In a robotic mower the blade motor moves 40 mm up and down through the floor of a sealed chassis. This part carries it. Heights are from the motor's lower face, at the top of travel. The motor is 57 mm across and 62 high, with sealed bearings, a 25 mm pilot and four M4 holes on a 38 mm circle; the blade hub, whose neck is 20 mm across, turns 4.5 mm below its face. Guide rods of 8 mm stand 54 mm to each side, free from 2.5 to 76.5 mm, and run in bushes 12 mm outside with 2 mm flanges. A lead screw nut, 10.2 mm collar and two M3 holes 16 mm apart, pulls 55 mm behind the axis with up to 160 N. A fixed wiper of 70 mm bore seals round the part from 1.5 to 8.5 mm. A blade guard hangs from four screws at 28 mm radius, 16.5 mm below, and may catch a root with 100 N. Wet underneath; 8,000 a year.

A closed cup keeps the motor on the dry side and gives the wiper a smooth skin to slide on. It is moulded in nylon with 30 per cent glass, stiff enough for the guides. The floor is 3.5 mm thick, which leaves 1 mm over the turning hub, and an O-ring in it seals the motor's face.

The rods' free length less the travel leaves 34 mm for the guides: a 30 mm barrel and two 2 mm flanges. With the nut 55 mm behind, that binds only above a friction of 0.31. Both seats are reamed in line after moulding.

A 3 mm plate joins the cup, barrels and nut, with ribs where the pull crosses it. Four bosses reach down to the guard. The cup's outside has 0.6 degrees of draft, so the wiper's lip must follow 0.8 mm of diameter over the travel.

The part in build123d (millimetres):

```python
"""Motor cup, at the top of its travel. The motor's lower face, from which the brief counts heights, lies at z = 103.5; behind is +y."""

import math
from build123d import *

WALL = 3
DRAFT = 1
BOSS_D = 7.6
PILOT_D = 2.8
PILOT_DEEP = 11.5
M4_CLEAR = 4.5
PLAY = 0.2  # of a moulded hole on a pilot or pin
BUSH_SEAT_D = 11.92
FLOOR_Z = 90
CUP_Z, CUP_D, CUP_FLOOR, CUP_TOP, CUP_RING_D = 100, 70, 3.5, 166, 48
CUT_PILOT = (25, 2)
CUT_PCD = 38
ROD_X = 54
BARREL_Z, BARREL_L = 148, 30
SCREW_Y = 55
NUT_PCD = 16
GUARD_TOP = FLOOR_Z - 3
GUARD_SCREW_R = 28
CUT = Mode.SUBTRACT


def mirrored(half):
    """The corners of a half outline, and those across x = 0."""
    return [*half, *((-x, *rest) for x, *rest in reversed(half))]


def pairs(spots):
    """Each place, and its twin across x = 0."""
    return [(side * x, *rest) for x, *rest in spots for side in (1, -1)]


def circle_of(radius, count, start=0):
    return [(radius * math.cos(a), radius * math.sin(a)) for a in (math.radians(start + k * 360 / count) for k in range(count))]


def oblong(width, length, radius=0, x=0, y=0):
    return [(x + i * width / 2, y + j * length / 2, radius) for i, j in ((-1, -1), (1, -1), (1, 1), (-1, 1))]


def legs(points, k):
    """The directions into and out of the corner k."""
    return (points[k] - points[k - 1]).normalized(), (points[(k + 1) % len(points)] - points[k]).normalized()


def grown(corners, grow):
    """The corners moved outward by grow, as (u, v, radius)."""
    points = [Vector(*c[:2]) for c in corners]
    sense = math.copysign(1, sum(p.cross(q).Z for p, q in zip(points, points[1:] + points[:1])))
    moved = []
    for k, corner in enumerate(corners):
        into, out = legs(points, k)
        tip = points[k] + (into + out).cross(Vector(0, 0, sense)) * (grow / (1 + into.dot(out)))
        rounded = len(corner) > 2 and corner[2]
        moved.append((tip.X, tip.Y, max(corner[2] + grow * math.copysign(1, sense * into.cross(out).Z), 0.3) if rounded else 0))
    return moved


def outline(corners, plane=Plane.XY, grow=0):
    """A sketch through the corners, rounded by their radii and moved outward by grow."""
    corners = grown(corners, grow)
    points = [Vector(u, v) for u, v, _ in corners]
    bends = []
    for k, (tip, (_, _, radius)) in enumerate(zip(points, corners)):
        into, out = legs(points, k)
        half = math.radians(into.get_angle(out)) / 2
        bends.append((tip - into * radius * math.tan(half), tip + (out - into).normalized() * radius * (1 / math.cos(half) - 1), tip + out * radius * math.tan(half)) if radius else (tip,))
    edges = []
    for bend, following in zip(bends, bends[1:] + bends[:1]):
        if len(bend) > 1:
            edges.append(Edge.make_three_point_arc(*bend))
        edges.append(Edge.make_line(bend[-1], following[0]))
    return plane * Face(Wire(edges))


def drafted(corners, start, end, grow=0, draft=DRAFT, plane=Plane.XY, mode=Mode.ADD):
    """The outline, extruded from start to end; it narrows on the way by the draft angle."""
    sketch = outline(corners, plane.offset(start), grow)
    if not draft:
        return extrude(sketch, end - start, dir=plane.z_dir, mode=mode)
    return loft([sketch, outline(corners, plane.offset(end), grow - abs(end - start) * math.tan(math.radians(draft)))], ruled=True, mode=mode)


def rounds(spots, start, end, d, draft=0, plane=Plane.XY, mode=Mode.ADD):
    """A boss or a hole at each spot, d across at start and narrowing toward end."""
    way, length = plane.z_dir * math.copysign(1, end - start), abs(end - start)
    seats = [Plane(plane.from_local_coords((u, v, start)), plane.x_dir, way) for u, v, *_ in spots]
    tip = d / 2 - length * math.tan(math.radians(draft))
    return add([Solid.make_cone(d / 2, tip, length, seat) if draft else Solid.make_cylinder(d / 2, length, seat) for seat in seats], mode=mode)


def revolved(profile, mode=Mode.ADD):
    """A profile of (radius, z), turned about the z axis."""
    return revolve(outline(profile, Plane.XZ), Axis.Z, mode=mode)


def rib(a, b, root, tip, thick=2.2, mode=Mode.ADD):
    """A rib from a to b in plan, thick at the height root and drafted toward the height tip."""
    a, b = Vector(a), Vector(b)
    return drafted(oblong((b - a).length, thick), root, tip, draft=0.6, plane=Plane((a + b) / 2, b - a, (0, 0, 1)), mode=mode)


def seats(spots, top, foot, d):
    """Reamed right through, with a lead-in at each end."""
    rounds(spots, top, foot, d, mode=CUT)
    for face, way in ((top, -1), (foot, 1)):
        rounds(spots, face, face + 0.6 * way, d + 1, 45, mode=CUT)


def ring_groove(bore, face, way):
    """For a face O-ring of 2 mm cord, which is squeezed by a quarter."""
    revolved([(bore / 2 - 0.2, face), (bore / 2 + 2.5, face), (bore / 2 + 2.5, face + 1.5 * way), (bore / 2 - 0.2, face + 1.5 * way)], CUT)


CARRIAGE_HALF = ((24, -42, 30), (ROD_X + 11, -8, 10), (ROD_X + 11, 8, 10), (13, SCREW_Y + 14, 10))
NUT_SCREWS = pairs([(NUT_PCD / 2, SCREW_Y)])
GUARD_SCREWS = circle_of(GUARD_SCREW_R, 4, 45)

rods, under, top = pairs([(ROD_X, 0)]), CUP_TOP - WALL, BARREL_Z + BARREL_L
with BuildPart() as cup:
    rounds([(0, 0)], CUP_Z, under, CUP_D, -0.6)
    fillet(cup.edges().group_by(Axis.Z)[0], 2.5)
    drafted(mirrored(CARRIAGE_HALF), under, CUP_TOP, draft=0)
    rounds(rods, under, BARREL_Z, 18.6, DRAFT)
    rounds(rods, CUP_TOP, top, 18.6, DRAFT)
    for side in (1, -1):
        rib((side * (CUP_D / 2 - 1), 0), (side * ROD_X, 0), under, BARREL_Z + 7)
        rib((side * 26, 26), (side * 14, SCREW_Y + 4), CUP_TOP, CUP_TOP + 8)
    rounds(GUARD_SCREWS, GUARD_TOP, CUP_Z, BOSS_D, -0.6)
    rounds(GUARD_SCREWS, GUARD_TOP, GUARD_TOP + PILOT_DEEP, PILOT_D + 0.1, 0.6, mode=CUT)
    rounds([(0, 0)], CUP_Z + CUP_FLOOR, top, CUP_D - 2 * WALL, -0.6, mode=CUT)
    rounds([(0, 0)], CUP_Z, CUP_Z + CUP_FLOOR, CUT_PILOT[0] + PLAY, mode=CUT)
    ring_groove(CUP_RING_D, CUP_Z + CUP_FLOOR, -1)
    rounds(circle_of(CUT_PCD / 2, 4, 45), CUP_Z, CUP_Z + CUP_FLOOR, M4_CLEAR, mode=CUT)
    seats(rods, top, BARREL_Z, BUSH_SEAT_D)
    rounds([(0, SCREW_Y)], under, CUP_TOP, 10.4, mode=CUT)
    rounds(NUT_SCREWS, under, CUP_TOP, 3.4, mode=CUT)

result = cup.part
```
